Behind a door-mounted rotary handle, this base must let the breaker's shaft out of the door at OFF and RESET, but hold the door shut toward ON. Measured from the door's outer face and the shaft's axis, the 8 mm square shaft carries a 4 x 20 mm cross pin centred 10.5 mm out, which turns 90° from OFF to ON and up to 13° the other way; the handle's coupling has a 3 mm flange whose underside runs at 7 mm, with two arc slots 6.6 mm wide at 20 mm radius that need fixed stops against 11.25 N·m, and a 2 mm thick, 33 mm wide padlock catch slides beneath it against a 4.8 mm coil spring. The door has a 50 mm hole and four screws on a 55 mm square, which go on into a cover 69 mm square, and the shaft enters on the door's swing; 3,000 a year, indoors, near live parts.

One moulding serves as interlock, stop and guide. Glass-filled flame-retardant nylon insulates, and injection moulding forms all of it at once.

The plate is 68 mm square and 3 mm thick, with a keyhole for shaft and pin. The pin's slot is 7.6 mm wide and turned 6° toward RESET. A 20 mm pin then passes the plate from about 4.5° on the ON side to 16.5° on the other, which covers the 13° of reset travel. At ON it lies across a 13 mm opening and overlaps the plate by 3.5 mm at each end. A 10 mm deep collar on the inside leads the shaft in. The collar's own 7.6 mm slot is turned 6° toward RESET too, in line with the plate's. Turned 6° toward ON instead, it would jam the pin beyond about 5° toward RESET, some 8° short of the 13° needed.

Two rails, 4 mm high, guide the catch with 0.3 mm play a side and carry the coupling's flange. A groove beds the catch's spring.

Two 6 mm pegs are the handle's stops. Each takes 11.25 / (2 x 0.020) = 281 N and stands 3 mm free of its rail, which gives 281 x 1.5 / 21.2 = 20 MPa in bending.

The model, in CadQuery:

```python
"""Handle plate. The cross pin passes its keyhole only from OFF to RESET: this is the door interlock."""

import cadquery as cq

HANDLE_HOLE, HANDLE_PITCH, HANDLE_SIZE = 50, 55, 68
SKIN = 3
HANDLE_ROOM = 64
CATCH_W = 33
CATCH_T = 2
CATCH_END = 17
DISC_Z = 7
PEG_R = 20
PEG_D = 6
COIL_D = 4.8
CATCH_COIL = HANDLE_ROOM / 2 - CATCH_END
KEY_W, KEY_TURN = 7.6, 6  # the slot that passes the cross pin, from OFF to the stop beyond RESET
PLAY = 0.3
PIN_L = 20


def level(z):
    return cq.Workplane("XY", origin=(0, 0, z))


def downward(z):
    return cq.Workplane(cq.Plane(origin=(0, 0, z), xDir=(1, 0, 0), normal=(0, 0, -1)))


def rounded(length, width, radius, angle=0):
    return cq.Sketch().rect(length, width, angle=angle).vertices().fillet(radius)


body = (
    level(0)
    .placeSketch(rounded(HANDLE_SIZE, HANDLE_SIZE, 6.5))
    .extrude(SKIN)
    .cut(level(0).rarray(HANDLE_PITCH, HANDLE_PITCH, 2, 2).circle(4.5 / 2).extrude(SKIN))
)
body = body.union(downward(0).circle(HANDLE_HOLE / 2 - 0.5).extrude(1))
body = body.union(cq.Workplane(obj=cq.Solid.makeCone(13.8, 14.1, 10, cq.Vector(0, 0, -10))))
rib = cq.Solid.makeCone(1, 1.2, 9, cq.Vector(0, 0, -9))
body = body.union(level(0).polarArray(13.9, 0, 360, 8).eachpoint(lambda loc: rib.moved(loc), True))

# lead-in; one of its slots is 1.6 wider, for the reset travel; angles run backward on this downward plane,
# so 90 - KEY_TURN turns it toward RESET, in line with the plate's
for long, wide, angle in ((18, 18, 45), (PIN_L + 4.2, 6, 0), (PIN_L + 4.2, KEY_W, 90 - KEY_TURN)):
    body = body.cut(downward(0).placeSketch(rounded(long, wide, 1.5, angle)).extrude(10 + 1, taper=-1))

body = body.cut(level(0).placeSketch(rounded(13, 16, 3)).extrude(SKIN))  # the shaft comes in on the door's arc
body = body.cut(level(0).placeSketch(rounded(KEY_W, PIN_L + 4, 1.5, KEY_TURN)).extrude(SKIN))

# rails, which guide the catch and carry the coupling
body = body.union(
    level(SKIN)
    .rarray(CATCH_W + 2 * PLAY + SKIN, 1, 2, 1)
    .placeSketch(rounded(SKIN, 48, 1))
    .extrude(DISC_Z - SKIN, taper=1)
)
# stop pegs
body = body.union(
    level(SKIN).pushPoints([(PEG_R, 0), (-PEG_R, 0)]).circle(PEG_D / 2).extrude(DISC_Z, taper=0.5)
)
# bed of the catch's spring
body = body.cut(
    cq.Workplane("XZ", origin=(0, CATCH_END - 1, SKIN + CATCH_T / 2))
    .circle(COIL_D / 2 + 0.2)
    .extrude(-(CATCH_COIL + 1))
)

result = body
```
